The battery of a serving robot rides on a tray of 2 mm sheet that slides in level over the base's floor, and this piece keeps the tray's front edge down. It stands over an M5 thread in the 5 mm thick floor, whose top face is the datum; the tray lies on that face, and a fork in its edge, 9.6 mm wide with a round end, pushes on round the piece from behind, and nothing may stick out below the floor. Tray and battery weigh about 6 kg and are held at four points, two of them by these pieces, so allow 30 N upward on each if the robot is laid over; 300 are needed a year, for indoor use.

The sheet has to slide under a head and stop against a neck, so the piece is round and comes off a lathe in one go, from free-cutting steel.

The neck is 9 mm across, which leaves 0.3 mm a side in the fork. It is 2.3 mm high, so the 2 mm sheet goes under with 0.3 to spare and can't rattle far. The head is 18 mm across and overlaps the sheet by 4.2 mm on each side of the fork. A 1 mm chamfer under its rim leads the tray in when it arrives slightly high.

A 5.5 mm hole takes an M5 screw and leaves 1.75 mm of wall in the neck, ample for 30 N. The total height is 5 mm: a 10 mm screw then fills the floor's 5 mm of thread and ends flush below.

The part in FreeCAD (millimetres):

```python
"""Tray catch."""

import FreeCAD as App
import Part
from FreeCAD import Vector

CLEAR = {3: 3.4, 4: 4.5, 5: 5.5, 6: 6.6, 8: 9}
LEAD_IN = 0.5
CATCH_D, CATCH_NECK, CATCH_GAP, CATCH_H = 18, 9, 2.3, 5

catch = Part.makeCylinder(CATCH_D / 2, CATCH_H - CATCH_GAP, Vector(0, 0, CATCH_GAP))
rim = [e for e in catch.Edges if abs(e.CenterOfMass.z - CATCH_GAP) < 1e-4]
catch = catch.makeChamfer(2 * LEAD_IN, rim)
catch = catch.fuse(Part.makeCylinder(CATCH_NECK / 2, CATCH_GAP))
catch = catch.cut(Part.makeCylinder(CLEAR[5] / 2, CATCH_H + 2, Vector(0, 0, -1)))

result = catch.removeSplitter()
Part.show(result)
```
